This is the top half of a palm-sized quadcopter's body. It carries four folding arms and the flight board. Heights count from the seam with the lower half, distances from the body's centre.

- Arms: on the four diagonals. Hinge axis 29 mm out and 1.4 mm up; root 6.29 mm wide; pivot screw 1.4 x 12 mm. When level, each arm's shoulder stands 30.74 mm out and must stop there against 3.3 mN m of lift.
- Flight board: eight-sided, 31.2 mm across, 0.8 mm thick, underside 0.5 mm up. Screws at (5.4, -13.2) and (-5.4, 12.4). A plug is pushed up into it at x = 13.8.
- Switch knob through the -x side at y = 0; 6.2 mm wide battery socket at the rear.
- Lower half: four 1.4 x 4 mm screws, 18.9 mm out on the diagonals, seats 1.95 mm below the seam.
- Two 0.5 mm and two 0.25 mm wires to each arm; folding must not work their joints.
- 100,000 a year.

Four hinges, a board and a closing face in one piece, at this volume, mean an ABS moulding. Walls are 0.95 mm.

Each corner runs out into a horn 8.3 mm wide and 30.8 mm long from the centre. Its tip is the arm's stop: lift bears there at least 1.8 mm above the pivot, so with under 2 N. The cheeks leave the arm's root 0.06 mm of play. Bosses widen the horn to 12 mm, so the screw passes a 1.5 mm hole in one cheek and forms its thread in a 1.1 mm pilot in the other. A stepped pin on a slide moulds both. Gussets tie the cheeks back to the body.

A bar across each horn has notches that grip the wires: they narrow to 0.9 mm for two 0.5 mm wires side by side. A notch that ends there leaves the 0.5 mm wires loose: pushed home, their middles lie 0.25 mm short of its end, where it is still 1.01 mm wide for their 1.0 mm, so folding can work their joints. So that notch runs on 0.5 mm higher at 0.9 mm wide, which squeezes the pair by 0.1 mm. Bending then happens beyond the bar, away from the solder. Four ribs over the board take the plug's push. Notches in the rim clear the knob and the battery socket.

The model, in build123d:

```python
"""Upper shell."""

import math
from build123d import *

WALL = 0.95
DRAFT, LEAST_DRAFT, SHUT_OFF = 1.0, 0.6, 3.0
SIDES = (-1, 1)
DIAGONALS = (225, 315, 45, 135)  # front left, front right, rear right, rear left
PILOT_D = 1.1
BOSS_D = 3.1
BODY = 34.2
BODY_TOP, BODY_BOTTOM, BEVEL = 6.4, -4.0, 2.3
PANEL, PANEL_CORNER, PANEL_DEPTH = 27.2, 15.8, 0.4
CEILING = BODY_TOP - PANEL_DEPTH - WALL
HORN_W, HORN_END = 8.3, 30.8
ROOF = ((17.0, BODY_TOP), (23.0, 5.5), (27.8, 4.15))  # the horn's curved roof: distance from the centre, height
BAR_START, BAR_TOP, BAR_DENT_L, BAR_DENT_W = 28.4, 4.4, 1.3, 2.4  # the raised bar across the horn's tip, and the dent in its middle
HINGE_U, HINGE_Z = 29.0, 1.4
HINGE_BOSS_D, HINGE_BOSS_SPAN, HINGE_HOLE_D = 3.4, 12.0, 1.5
HINGE_FOOT = HINGE_Z - HINGE_BOSS_D / 2
GUSSET_FOOT = 6.3  # where a gusset runs out on the body's side
SHELL_SCREW_U = 18.9
HEAD_RECESS_H = 1.1
SHELL_SEAT = BODY_BOTTOM + HEAD_RECESS_H + WALL
WIRE_BAR_U, WIRE_BAR_FOOT, WIRE_CLIP_V, WIRE_CLIP_TOP = 21.7, -0.85, 1.7, 0.3
MOTOR_WIRE_D, LAMP_WIRE_D = 0.5, 0.25
BOARD = 31.2
BOARD_T = 0.8
BOARD_Z = 0.5
BOARD_SCREWS = ((5.4, -13.2), (-5.4, 12.4))
BOARD_RIB_X = 13.4
BOARD_RIB_Y = 5.0
SWITCH_H = 1.4
SWITCH_SLOT_W = 4.0
POWER_W = 6.2
SOCKET_PLAY = 0.3
DIMPLE_H = 0.2
ON_FLOOR = (Align.CENTER, Align.CENTER, Align.MIN)


def sin(degrees):
    return math.sin(math.radians(degrees))


def cos(degrees):
    return math.cos(math.radians(degrees))


def tan(degrees):
    return math.tan(math.radians(degrees))


def level(z):
    return Plane.XY.offset(z)


def upright(angle):
    """The vertical plane through the z axis that runs out at this angle."""
    return Plane((0, 0, 0), x_dir=(cos(angle), sin(angle), 0), z_dir=(sin(angle), -cos(angle), 0))


def turned(angle, u, v=0.0):
    """x and y of the point u along the ray at this angle and v to its left."""
    return u * cos(angle) - v * sin(angle), u * sin(angle) + v * cos(angle)


def outline(plane, points):
    with BuildSketch(plane) as sketch:
        with BuildLine():
            Polyline(*points, close=True)
        make_face()
    return sketch.sketch


def oblong(plane, x0, x1, y0, y1, radius=0.0):
    with BuildSketch(plane) as sketch:
        with Locations(((x0 + x1) / 2, (y0 + y1) / 2)):
            if radius:
                RectangleRounded(abs(x1 - x0), abs(y1 - y0), radius)
            else:
                Rectangle(abs(x1 - x0), abs(y1 - y0))
    return sketch.sketch


def together(sketches):
    return Sketch([face for sketch in sketches for face in sketch.faces()])


def octagon(plane, across, corner):
    with BuildSketch(plane) as sketch:
        Rectangle(across, across)
        Rectangle(2 * corner, 2 * corner, rotation=45, mode=Mode.INTERSECT)
    return sketch.sketch


def board_ribs(z, reach):
    return together(oblong(level(z), side * BOARD_RIB_X, side * reach, y - WALL / 2, y + WALL / 2) for side in SIDES for y in (-BOARD_RIB_Y, BOARD_RIB_Y))


def gussets(reach):
    """Triangles in the seam's plane that tie each cheek back to the body's side."""
    foot = ((BODY / 2 + GUSSET_FOOT) * cos(45), (BODY / 2 - GUSSET_FOOT) * cos(45))
    with BuildSketch() as sketch:
        with BuildLine():
            Polyline((foot[0] - 1, 0), (foot[0] - 1, foot[1]), foot, (reach, HORN_W / 2 + 0.8), (reach, 0), close=True)
        make_face()
        mirror(about=Plane.XZ)
    return together(sketch.sketch.rotate(Axis.Z, angle) for angle in DIAGONALS)


def above_roof(angle, drop):
    """What lies over a horn's roof, or with a drop over its underside."""
    start, middle, end = [(u - drop / 3, z - drop) for u, z in ROOF]
    tip = [(HORN_END + 3, end[1])] if drop else [(BAR_START - 0.3, end[1]), (BAR_START, BAR_TOP), (HORN_END + 3, BAR_TOP)]
    with BuildSketch(upright(angle)) as sketch:
        with BuildLine():
            ThreePointArc(start, middle, end)
            Polyline(end, *tip, (HORN_END + 3, BODY_TOP + 1), (start[0], BODY_TOP + 1), start)
        make_face()
    return sketch.sketch


def upper_room():
    with BuildPart() as room:
        extrude(oblong(Plane.XY, WALL - BODY / 2, BODY / 2 - WALL, WALL - BODY / 2, BODY / 2 - WALL), CEILING, taper=DRAFT)
        chamfer(room.edges().group_by(Axis.Z)[-1], BEVEL - WALL)
        for angle in (45, -45):
            with BuildSketch():
                Rectangle(2 * HORN_END + 4, HORN_W - 2 * WALL, rotation=angle)
            extrude(amount=CEILING, taper=DRAFT)
        for angle in DIAGONALS:
            extrude(above_roof(angle, WALL), HORN_W, both=True, mode=Mode.SUBTRACT)
    return room.part


def shell_notches():
    """Two notches in the upper shell's rim: for the switch's knob and for the battery socket."""
    with BuildPart() as notches:
        extrude(oblong(Plane.XY, -BODY / 2 - 0.4, -BOARD / 2, -SWITCH_SLOT_W / 2, SWITCH_SLOT_W / 2), BOARD_Z + BOARD_T + SWITCH_H + 0.1, taper=SHUT_OFF)
        extrude(oblong(Plane.XY, -POWER_W / 2 - SOCKET_PLAY, POWER_W / 2 + SOCKET_PLAY, BOARD / 2, BODY / 2 + 0.4), BOARD_Z + 0.2, taper=SHUT_OFF)
    return notches.part


with BuildPart() as shell:
    with BuildSketch():
        Rectangle(BODY, BODY)
    extrude(amount=BODY_TOP, taper=DRAFT)
    chamfer(shell.edges().group_by(Axis.Z)[-1], BEVEL)
    for angle in (45, -45):
        with BuildSketch():
            Rectangle(2 * HORN_END, HORN_W, rotation=angle)
        extrude(amount=BODY_TOP, taper=DRAFT)
    for angle in DIAGONALS:
        extrude(above_roof(angle, 0), HORN_W, both=True, mode=Mode.SUBTRACT)
    extrude(octagon(level(BODY_TOP), PANEL, PANEL_CORNER), -PANEL_DEPTH, taper=30, mode=Mode.SUBTRACT)
    with BuildSketch(level(BAR_TOP)):
        with PolarLocations((BAR_START + HORN_END) / 2, 4, 45):
            Rectangle(BAR_DENT_L, BAR_DENT_W)
    extrude(amount=-DIMPLE_H, taper=30, mode=Mode.SUBTRACT)
    extrude(gussets(HINGE_U - HINGE_BOSS_D / 2 + 0.1), WALL, dir=(0, 0, 1))
    for angle in DIAGONALS:
        with BuildSketch(upright(angle)):
            with Locations((HINGE_U, HINGE_Z)):
                Circle(HINGE_BOSS_D / 2)
                Rectangle(HINGE_BOSS_D, HINGE_BOSS_D / 2, align=(Align.CENTER, Align.MAX))
        extrude(amount=HINGE_BOSS_SPAN / 2, both=True)
    add(upper_room(), mode=Mode.SUBTRACT)
    with BuildSketch():
        with PolarLocations(HINGE_U, 4, 45):
            Rectangle(2 * HINGE_BOSS_D, HORN_W - 2 * WALL)
    extrude(amount=HINGE_FOOT, mode=Mode.SUBTRACT)
    # Each hinge screw passes the anticlockwise cheek and forms its thread in the other
    for angle in DIAGONALS:
        for diameter, way in ((HINGE_HOLE_D, -1), (PILOT_D, 1)):
            with BuildSketch(upright(angle)):
                with Locations((HINGE_U, HINGE_Z)):
                    Circle(diameter / 2)
            extrude(amount=way * HINGE_BOSS_SPAN / 2, mode=Mode.SUBTRACT)
    # A bar across each horn grips the arm's wires in two notches, clear of the screw boss, so that folding doesn't bend them at their solder joints
    for half, height in ((HORN_W / 2 - WALL / 2, ROOF[1][1] - WALL / 2), (HORN_W / 2 - WALL - 0.2, WIRE_BAR_FOOT)):
        with BuildSketch():
            with PolarLocations(WIRE_BAR_U, 4, 45):
                Rectangle(WALL, 2 * half)
        extrude(amount=height, taper=-LEAST_DRAFT if height > 0 else SHUT_OFF)
    for angle in DIAGONALS:
        for v, wire_d in ((WIRE_CLIP_V, MOTOR_WIRE_D), (-WIRE_CLIP_V, LAMP_WIRE_D)):
            notch = [(v + side * half, z) for side, half, z in ((-1, wire_d + 0.2, WIRE_BAR_FOOT), (-1, wire_d - 0.05, WIRE_CLIP_TOP), (1, wire_d - 0.05, WIRE_CLIP_TOP), (1, wire_d + 0.2, WIRE_BAR_FOOT))]
            extrude(outline(upright(angle + 90).offset(WIRE_BAR_U), notch), WALL, both=True, mode=Mode.SUBTRACT)
        # The notch for the motor's wires runs on by their thickness, so that its narrow end squeezes them at their middles
        half, top = MOTOR_WIRE_D - 0.05, WIRE_CLIP_TOP + MOTOR_WIRE_D
        wide = half + (top - WIRE_BAR_FOOT) * tan(LEAST_DRAFT)
        grip = [(WIRE_CLIP_V - wide, WIRE_BAR_FOOT), (WIRE_CLIP_V - half, top), (WIRE_CLIP_V + half, top), (WIRE_CLIP_V + wide, WIRE_BAR_FOOT)]
        extrude(outline(upright(angle + 90).offset(WIRE_BAR_U), grip), WALL, both=True, mode=Mode.SUBTRACT)
    # Four ribs back the flight board against the push of the camera's plug
    with BuildPart():
        extrude(board_ribs(BOARD_Z + BOARD_T, BODY / 2), CEILING - BOARD_Z, taper=-LEAST_DRAFT)
        add(upper_room(), mode=Mode.INTERSECT)
    # Bosses for the lower shell and the flight board
    for places, foot in (([turned(a, SHELL_SCREW_U) for a in DIAGONALS], SHELL_SEAT), (BOARD_SCREWS, BOARD_Z + BOARD_T)):
        with Locations(*[(x, y, foot) for x, y in places]):
            Cone(BOSS_D / 2, BOSS_D / 2 + (CEILING - foot) * tan(DRAFT), CEILING + 0.3 - foot, align=ON_FLOOR)
            Cone(PILOT_D / 2, PILOT_D / 2 - (CEILING - foot) * tan(LEAST_DRAFT), CEILING - foot, align=ON_FLOOR, mode=Mode.SUBTRACT)
    add(shell_notches(), mode=Mode.SUBTRACT)

result = shell.part
```
